Inside a robot's forearm, four leads arrive along its long axis after twisting by up to 180° each way. They must be gripped there so that the twist goes no further. The holder goes in through an opening in the forearm's right side. Distances along the forearm are measured backwards from the wrist axis.

- The right side is a flat face, 70 mm from the long axis.
- The opening runs from 122 to 275 mm and is 66 mm high, centred on the axis.
- Two M4 threads, 7.5 mm deep, lie in the face at 248 mm, 39.5 mm above and below the axis.
- A split rubber grommet for a 26 mm hole grips the leads. The hole is centred on the long axis and square to it, its rear face at 269 mm.
- A tug of 50 N along the leads must not bend the holder permanently.
- It must come out without disturbing the forearm's joints.
- 800 a year.

The threads lie above and below the opening, and the grip lies 70 mm inside it. An L answers both: a foot that spans the opening, and a leg that reaches in to the axis. It takes one bend in 4 mm S235. Holes and outline are cut by laser beforehand, and the piece is zinc plated.

The foot is 90 x 20 mm with two 4.5 mm holes. The leg is 40 mm wide, so it passes the 66 mm opening easily and leaves 7 mm of metal on each side of the 26 mm hole. It ends 20 mm past the axis, with the same 7 mm beyond the hole. It stands behind the screws, with its rear face at 269 mm, 6 mm ahead of the opening's edge.

A 50 N tug at a 70 mm lever bends the leg with 50 × 70 / (40 × 4² / 6) = 33 MPa. Two screws free the bracket through the opening.

The part in build123d (millimetres):

```python
"""Forearm bracket. x runs forward from the wrist axis, so places behind it are negative; y runs up, and z outward from the forearm's right face.
Its foot spans the opening on z = 0; its leg reaches in, and holds the grommet of the leads on the forearm's long axis, at z = -70."""

from build123d import *

CLEAR = {3: 3.4, 4: 4.5, 5: 5.5, 6: 6.6, 8: 9, 10: 11, 12: 13.5}
GRIP_T = 4
SIDE_X = 70
J4_GRIP_Y = -269
J4_GRIP_WIDTH = 40
J4_GRIP_END = -20
J4_GRIP_FOOT, J4_GRIP_SCREWS = (20, 90), [(-248, -39.5), (-248, 39.5)]
LEAD_WAY_D = 26


def across_x(x, y=0, z=0, way=1):
    """A face at x that looks along way; on it, u runs along y."""
    return Plane((x, y, z), (0, 1, 0), (way, 0, 0))


def spots(plane, points, lift=0):
    return [plane.location * Pos(u, v, lift) for u, v in points]


def rod(plane, d, start, end):
    return Solid.make_cylinder(d / 2, end - start, plane.offset(start))


BEND_R = {4: 4, 5: 6.5}


def holes(points, d):
    with Locations(*points):
        Circle(d / 2, mode=Mode.SUBTRACT)


def plate(outline, thickness):
    with BuildPart() as blank:
        extrude(outline, amount=thickness, dir=(0, 0, 1))
    return blank.part


def bent_strip(corners, thickness, width):
    """A strip whose middle runs through the corners (x, z), with round bends; it is centred on y = 0."""
    with BuildPart() as strip:
        with BuildSketch(Plane.XZ):
            with BuildLine():
                FilletPolyline(*corners, radius=BEND_R[thickness] + thickness / 2)
            trace(line_width=thickness)
        extrude(amount=width / 2, both=True)
    return strip.part


def forearm_bracket_foot():
    with BuildSketch() as outline:
        with Locations((J4_GRIP_SCREWS[0][0], 0)):
            RectangleRounded(*J4_GRIP_FOOT, 5)
        holes(J4_GRIP_SCREWS, CLEAR[4])
    return outline.face()


def bolt_holes(plane, points, d, depth):
    add([rod(Plane(p), d, -depth, 0.5) for p in spots(plane, points)], mode=Mode.SUBTRACT)


t, leg = GRIP_T, J4_GRIP_Y + GRIP_T / 2
with BuildPart() as bracket:
    add(plate(forearm_bracket_foot(), t))
    add(bent_strip([(J4_GRIP_SCREWS[0][0], t / 2), (leg, t / 2), (leg, J4_GRIP_END - SIDE_X)], t, J4_GRIP_WIDTH))
    bolt_holes(across_x(J4_GRIP_Y + t, z=-SIDE_X), [(0, 0)], LEAD_WAY_D, t + 1)

result = bracket.part
```
